A 58 kg traction battery slides sideways into a driverless truck and must stay put while driving. Design the rail that carries and guides it; one lies under each long edge, 300 a year in all.

Take the battery's centre as datum. Its body is 600 mm long in the sliding direction and 190 mm wide, with a flat underside. At the hatch end a foot sticks out, with two M8 screws 315 mm from the centre and 75 mm either side of the middle line. They go down through the rail into threads in a flat steel tray, on which the rail lies. There is room for 370 mm of rail each way from the centre. The battery is changed by hand, perhaps a few times in the truck's life.

The rail has to do two things: carry the edge of the battery and stop it moving sideways. An equal angle does both, so I saw it from sharp-cornered 40 × 40 × 4 stock in S235 and weld it to the tray. The flat leg is the slideway and the upright leg the fence. The battery has 1 mm of play on each side, enough for it to slide by hand.

At 690 mm it is longer than the battery, so the foot and its screws also rest on it. The 9 mm hole for the M8 screw sits 25 mm from the heel: 4 mm of wall, 1 mm of play and 20 mm from the battery's flank to the screw.

Only the hatch end needs a hole. I drill one at both ends, 630 mm apart, so that the same rail turned round serves the other edge.

CAD program (build123d, mm):

```python
"""Battery rail. An angle along y, its heel on the axis."""

from build123d import *

SIDES = (-1, 1)  # left, right
CLEAR = {3: 3.4, 4: 4.5, 5: 5.5, 6: 6.6, 8: 9, 10: 11, 12: 13.5, 16: 17.5}  # ISO 273 clearance holes
BATTERY = (190, 600, 330)
BATTERY_FOOT_L = 30
BATTERY_GRID = 150
BATTERY_RAIL = (40, 4, 690)
BATTERY_PLAY = 1


def grid(du, dv, u=0, v=0):
    """The corners of a hole pattern about (u, v); a pitch of 0 gives one row."""
    return [(u + a * du / 2, v + b * dv / 2) for a in (SIDES if du else (0,)) for b in (SIDES if dv else (0,))]


def pane(u0, u1, v0, v1, r=0, mode=Mode.ADD):
    """A rectangle between limits, in the open sketch."""
    with Locations(((u0 + u1) / 2, (v0 + v1) / 2)):
        if r:
            RectangleRounded(abs(u1 - u0), abs(v1 - v0), r, mode=mode)
        else:
            Rectangle(abs(u1 - u0), abs(v1 - v0), mode=mode)


def rod(d, start, end, at=((0, 0),), axis="z", mode=Mode.ADD):
    """Cylinders along an axis; at lists the two other coordinates of each."""
    mid = (start + end) / 2
    spots = [{"x": (mid, u, v), "y": (u, mid, v), "z": (u, v, mid)}[axis] for u, v in at]
    with Locations(*spots):
        Cylinder(d / 2, abs(end - start), rotation={"x": (0, 90, 0), "y": (90, 0, 0), "z": (0, 0, 0)}[axis], mode=mode)


def bore(d, start, end, at=((0, 0),), axis="z"):
    rod(d, start, end, at, axis, Mode.SUBTRACT)


BATTERY_SCREW_Y = (BATTERY[1] + BATTERY_FOOT_L) / 2

leg, wall, length = BATTERY_RAIL
with BuildPart() as rail:
    with BuildSketch(Plane.XZ):
        pane(0, leg, 0, wall)
        pane(0, wall, 0, leg)
    extrude(amount=length / 2, both=True)
    bore(CLEAR[8], 0, wall, grid(0, 2 * BATTERY_SCREW_Y, (BATTERY[0] - BATTERY_GRID) / 2 + BATTERY_PLAY + wall))

result = rail.part
```
